Inside a figure's foam snout, a steel bow sticks out forward from an upright plate between the eyes. The part wanted here supports the bridge of the nose and props the bow from above.

Datum: the jaw's hinge, x along the mouth, z up, all in the head's middle plane.

- Plate: front face at x = 87, top edge at z = 132.
- Bow: 8 mm round rod at z = 40, its front outer edge at x = 318.
- The foam leaves a groove 10 mm wide along the line between them.
- Load: about 20 N down at the bow, from foam and teeth.
- Annual need: 60.

Plate, bow and this part make a triangle, so it works mainly in tension. A straight 6 mm S235 rod does that and fits the 10 mm groove with 2 mm on each side.

It starts on the plate at z = 127, just under the top edge, and ends on top of the bow at x = 318. That makes it 245 mm long and sloped at 19°. The pull is 20/sin 19° = 61 N, about 2 MPa, so strength doesn't set the diameter.

The rear end is sawn to the slope, so that it stands flat on the plate for welding. The front end is cut square, since it lies across the top of the bow. It is welded to the bow there: a rod that only lay on it couldn't take the pull.

The model, in build123d:

```python
"""Snout ridge, drawn along its own x from the middle of its rear end, not from the jaw's hinge."""

import math
from build123d import *

X = Vector(1, 0, 0)
Y = Vector(0, 1, 0)
THIN = 4
HIP, TRUNK_SLOPE = (-70, 960), 27
NECK_PIVOT = (630, 139)
NECK_LEAN = 12
HEAD_TURN = 12
JAW_PIVOT, SNOUT_RISE = (350, 1850), 31
EYE = (125, 88)
SNOUT_ROD_Z, SNOUT_HALF, SNOUT_TO, RIDGE_ROD, RIDGE_Z = 40, 24, 290, 6, 127
EYE_SETBACK = 38


def spot(frame, *point):
    """A point of a frame, seen from outside it."""
    return (frame * Pos(Vector(*point))).position


def way_of(frame, way):
    return spot(frame, way) - frame.position


def xz(point, y=0):
    return Vector(point[0], y, point[1])


TRUNK = Pos(xz(HIP)) * Rot(0, -TRUNK_SLOPE, 0)
NECK = Pos(spot(TRUNK, xz(NECK_PIVOT))) * Rot(0, -NECK_LEAN, 0)
HEAD = NECK * Rot(0, 0, HEAD_TURN)
HEAD_POSE = HEAD * NECK.inverse()  # carries the head from straight ahead to where it stands
MOUTH_AHEAD = Pos(xz(JAW_PIVOT)) * Rot(0, -SNOUT_RISE, 0)
MOUTH = HEAD_POSE * MOUTH_AHEAD
EYE_PLATE_X = EYE[0] - EYE_SETBACK - THIN


class Member:
    """A sawn length from a to b in a frame; cuts are the normals of its end faces, and across is the way of its width."""

    def __init__(self, section, frame, a, b, cuts=(None, None), across=Y):
        a, b = Vector(a), Vector(b)
        along = (b - a).normalized()
        own = Plane(a, x_dir=along, z_dir=along.cross(across)).location
        self.section, self.length, self.at = section, (b - a).length, frame * own
        self.cuts = [X if n is None else way_of(own.inverse(), n * math.copysign(1, n.dot(along))) for n in cuts]


RIDGE = Member({"type": "round", "d": RIDGE_ROD}, MOUTH, (EYE_PLATE_X + THIN, 0, RIDGE_Z), (SNOUT_TO + SNOUT_HALF + 4, 0, SNOUT_ROD_Z + 6.1), (X, None))


def sawn(section, length, cuts=(X, X)):
    """A length of stock along x, from 0."""
    with BuildPart() as bar:
        with BuildSketch(Plane.YZ.offset(-50)):
            if section["type"] == "round":
                Circle(section["d"] / 2)
            elif section["type"] == "rect":
                Rectangle(section["w"], section["h"])
            else:
                RectangleRounded(section["w"], section["h"], section["r"])
                offset(amount=-section["wall"], mode=Mode.SUBTRACT)
        extrude(amount=length + 100)
        split(bisect_by=Plane((0, 0, 0), z_dir=cuts[0]), keep=Keep.TOP)
        split(bisect_by=Plane((length, 0, 0), z_dir=cuts[1]), keep=Keep.BOTTOM)
    return bar.part


m = RIDGE

result = sawn(m.section, m.length, m.cuts)
```
